Between hip and ribs, an android's left side needs a cover that leaves the front of its waist open to view. In mm: x to the figure's left, y backward, z up from the seat.
- It is carried by an upright whose outer face is at x = 29, with M3 threads 8 mm deep at y = -12 and 22, z = 170.
- The body's half width is 72 at z = 155, 76 at 215, 88 at 262, 101 at 300 and 110 at 345.
- A cylinder 44 mm across stands at x = 36, y = -55 and must stay visible from the front.
- The cover can be fixed only from outside, once the waist is complete.
- It bears its own weight and light knocks.
- It turns with the waist. Three a year.

Nylon powder printing gives the flaring shape and its long supports in one piece, without a tool. The cover is PA12, sanded and painted silver.

The upright stands some 44 mm inside the surface. Two posts, 9.8 mm thick, grow inward from the shell to meet it. Each is hollow: a 6 mm bore lets the screw and its key in from outside, down to a 5 mm floor. An M3 x 12 screw then has 7 mm of thread in the upright.

The wall is 3.5 mm thick because the middle field is sunk by 1.7 mm. That leaves 1.8 mm there, with full-thickness bands along all edges to stiffen it.

The lower band is the widest: the field ends at z = 190, just under the louvres, so that both posts stand in the full wall. A thin wall there would be too weak for knocks. A push of 10 N at the top edge, 155 mm above the posts, puts 775 N mm on each, and 1.8 mm of wall round its root would see about 3 x 775 / (π x 4.9 x 1.8²) = 47 MPa, all that PA12 bears, and up to twice that, as the free edge 3 mm below the posts takes little of the load. The 3.5 mm round the posts see 12 MPa; where the thin wall begins, 20 mm above the screws, it sees 3 x 775 / (π x 20 x 1.8²) = 11 MPa. Even doubled, that is about half of what PA12 bears.

The front edge stops just to the side of the cylinder and leaves it in view. A window, four slanted louvres and a row of 3 mm holes open the shell further, in keeping with a machine that shows its works.

The model, in FreeCAD:

```python
"""Flank plate left."""

import math
import FreeCAD as App
import Part
from FreeCAD import Vector

CLEAR = {2: 2.4, 3: 3.4, 4: 4.5, 5: 5.5, 6: 6.6, 8: 9, 10: 11}  # ISO 273 clearance holes
COUNTERBORE = {3: 6, 4: 8, 5: 10, 6: 11}
WAIST_Y = 5
FLANK_SCREWS = [(WAIST_Y - 17, 170), (WAIST_Y + 17, 170)]
UPRIGHT_X = (21, 29)
FLANK_FIELD = ((-54, 190), (-52, 236, 20), (-36, 272, 50), (-10, 297, 50), (16, 306, 3), (27, 256, 60), (32, 200), (32, 190))  # sunk between the bands along its edges; it ends well above the posts, which need the full wall
FLANK_LOUVRES = [((-12 + 5 * k, 196 + 15 * k), (16 + k, 206 + 15 * k), 5) for k in range(4)]
FLANK_ROWS = ((155, -72, 72, -84, 66, 3), (215, -76, 76, -84, 62, 3), (262, -88, 88, -78, 58, 2.8), (300, -101, 101, -72, 56, 2.7), (345, -110, 110, -70, 56, 2.7))
FLANK = ((-85, 162), (-85, 222), (-56, 282, 60), (-20, 313, 60), (22, 328, 5), (40, 260, 60), (50, 215), (50, 162))
FLANK_PLAN = ((56, -56), (72, -80), (130, -110), (130, 70), (76, 60), (56, 36))
FLANK_WINDOW = ((-50, 182, 3), (-48, 230, 10), (-14, 280, 3), (-6, 262, 6), (-30, 222, 10), (-36, 182, 3))
FLANK_HOLES = [(40 - 3 * k, 224 + 16 * k) for k in range(5)]  # a row along the rear edge
X, Z = Vector(1, 0, 0), Vector(0, 0, 1)
WAY = {"X": X, "Z": Z}


def across(axis, at):
    """The placement of a sketch square to an axis. Its coordinates are y, z (X) or x, y (Z)."""
    turn = App.Rotation(Vector(1, 1, 1), 120) if axis == "X" else App.Rotation()
    return App.Placement(WAY[axis] * at, turn)


def outline(points):
    """A face through corners (u, v) or (u, v, radius)."""
    points = list(points)
    ends = []
    for before, here, after in zip([points[-1], *points], points, [*points[1:], points[0]]):
        p, radius = Vector(here[0], here[1], 0), here[2] if len(here) > 2 else 0
        if not radius:
            ends.append([p])
            continue
        a = (Vector(before[0], before[1], 0) - p).normalize()
        b = (Vector(after[0], after[1], 0) - p).normalize()
        half = math.acos(max(-1, min(1, a.dot(b)))) / 2
        back = radius / math.tan(half)
        ends.append([p + a * back, p + (a + b).normalize() * (radius / math.sin(half) - radius), p + b * back])
    edges = []
    for corner, following in zip(ends, [*ends[1:], ends[0]]):
        if len(corner) == 3:
            edges.append(Part.Arc(*corner).toShape())
        if (following[0] - corner[-1]).Length > 1e-6:
            edges.append(Part.LineSegment(corner[-1], following[0]).toShape())
    return Part.Face(Part.Wire(edges))


def slot(a, b, width):
    """A round-ended face between two centres."""
    a, b = Vector(a[0], a[1], 0), Vector(b[0], b[1], 0)
    along = (b - a).normalize() * (width / 2)
    side = Vector(-along.y, along.x, 0)
    return Part.Face(Part.Wire([
        Part.LineSegment(a - side, b - side).toShape(),
        Part.Arc(b - side, b + along, b + side).toShape(),
        Part.LineSegment(b + side, a + side).toShape(),
        Part.Arc(a + side, a - along, a - side).toShape(),
    ]))


def bar(axis, start, end, face):
    """The solid that a face sweeps along an axis."""
    return face.transformed(across(axis, start).toMatrix()).extrude(WAY[axis] * (end - start))


def rod(a, b, diameter):
    a, b = Vector(*a), Vector(*b)
    return Part.makeCylinder(diameter / 2, (b - a).Length, a, b - a)


def holes(start, end, diameter, spots):
    """Cylinders along X at the spots (y, z)."""
    return [rod((start, *spot), (end, *spot), diameter) for spot in spots]


def screw_holes(face, seat, end, size, spots):
    """Clearance holes from face to end, counterbored down to seat."""
    return holes(face, end, CLEAR[size], spots) + holes(face, seat, COUNTERBORE[size], spots)


def superellipse(angle, power):
    c, s = math.cos(angle), math.sin(angle)
    return math.copysign(abs(c) ** (2 / power), c), math.copysign(abs(s) ** (2 / power), s)


def blend(rows, count):
    """Rows at even steps, on curves that pass through the given ones and never overshoot them."""
    steps = [math.hypot(b[0] - a[0], max(abs(v - u) for u, v in zip(a[1:5], b[1:5]))) for a, b in zip(rows, rows[1:])]
    rates = [[(v - u) / h for u, v in zip(a, b)] for a, b, h in zip(rows, rows[1:], steps)]
    slopes = [rates[0], *([2 * p * q / (p + q) if p * q > 0 else 0 for p, q in zip(a, b)] for a, b in zip(rates, rates[1:])), rates[-1]]
    out = []
    for i in range(count):
        s, k = i * sum(steps) / (count - 1), 0
        while k < len(steps) - 1 and s > steps[k]:
            s, k = s - steps[k], k + 1
        t, h = s / steps[k], steps[k]
        out.append([(1 + 2 * t) * (1 - t) ** 2 * a + t * (1 - t) ** 2 * h * p + t * t * (3 - 2 * t) * b + t * t * (t - 1) * h * q
                    for a, b, p, q in zip(rows[k], rows[k + 1], slopes[k], slopes[k + 1])])
    return out


def ring(row, count, seam):
    """Points at even steps round one row: (height, u0, u1, v0, v1, fullness); 2 is an ellipse, 4 nearly square."""
    height, u0, u1, v0, v1, power = row
    fine = [superellipse(math.radians(seam + k), power) for k in range(361)]
    fine = [Vector((u0 + u1 + (u1 - u0) * c) / 2, (v0 + v1 + (v1 - v0) * s) / 2, height) for c, s in fine]
    run = [0.0]
    for a, b in zip(fine, fine[1:]):
        run.append(run[-1] + (b - a).Length)
    points = []
    i = 0
    for k in range(count):
        s = run[-1] * k / count
        while run[i + 1] <= s:
            i += 1
        points.append(fine[i] + (fine[i + 1] - fine[i]) * ((s - run[i]) / (run[i + 1] - run[i])))
    return points


def skinned(rings):
    wires = []
    for points in rings:
        curve = Part.BSplineCurve()
        curve.interpolate(Points=points, PeriodicFlag=True, Parameters=[float(k) for k in range(len(points) + 1)])
        wires.append(Part.Wire([curve.toShape()]))
    return Part.makeLoft(wires, True, False, False, 8)


def walled(rows, wall, count):
    """Blended rows, a wall's thickness further in."""
    rows = blend(rows, count)
    near = [(rows[max(k - 1, 0)], rows[min(k + 1, count - 1)]) for k in range(count)]
    return [[r[0], *(r[i] + wall * min(math.hypot(1, (b[i] - a[i]) / (b[0] - a[0])), 2.5) * (1 if i % 2 else -1) for i in range(1, 5)), r[5]] for r, (a, b) in zip(rows, near)]


def sculpt(rows, wall=0.0, seam=90, count=16):
    """A smooth solid through rows (height, u0, u1, v0, v1, fullness) along Z, or the room inside a wall of that thickness."""
    return skinned([ring(row, 24, seam) for row in walled(rows, wall, count)])


def make_flank_plate_left():
    seat = UPRIGHT_X[1]
    within = bar("X", 50, 130, outline(FLANK)).cut(bar("X", 50, 130, outline(FLANK_WINDOW)))
    within = within.common(bar("Z", 150, 340, outline(FLANK_PLAN)))
    within = within.fuse(holes(seat, 63, 10, FLANK_SCREWS))

    # the wall, with posts that grow from its inside
    room = sculpt(FLANK_ROWS, 3.5, seam=180, count=10).cut(holes(seat, 130, 9.8, FLANK_SCREWS))
    shell = sculpt(FLANK_ROWS, seam=180, count=10).common(within).cut(room)

    # the sunk field
    floor = sculpt(FLANK_ROWS, 1.7, seam=180, count=10)
    shell = shell.cut(bar("X", 60, 130, outline(FLANK_FIELD)).cut(floor))

    shell = shell.cut([bar("X", 60, 130, slot(*louvre)) for louvre in FLANK_LOUVRES])
    shell = shell.cut(screw_holes(130, seat + 5, seat, 3, FLANK_SCREWS))
    shell = shell.cut(holes(130, seat, 3, FLANK_HOLES))
    return shell.removeSplitter()


result = make_flank_plate_left()
Part.show(result)
```
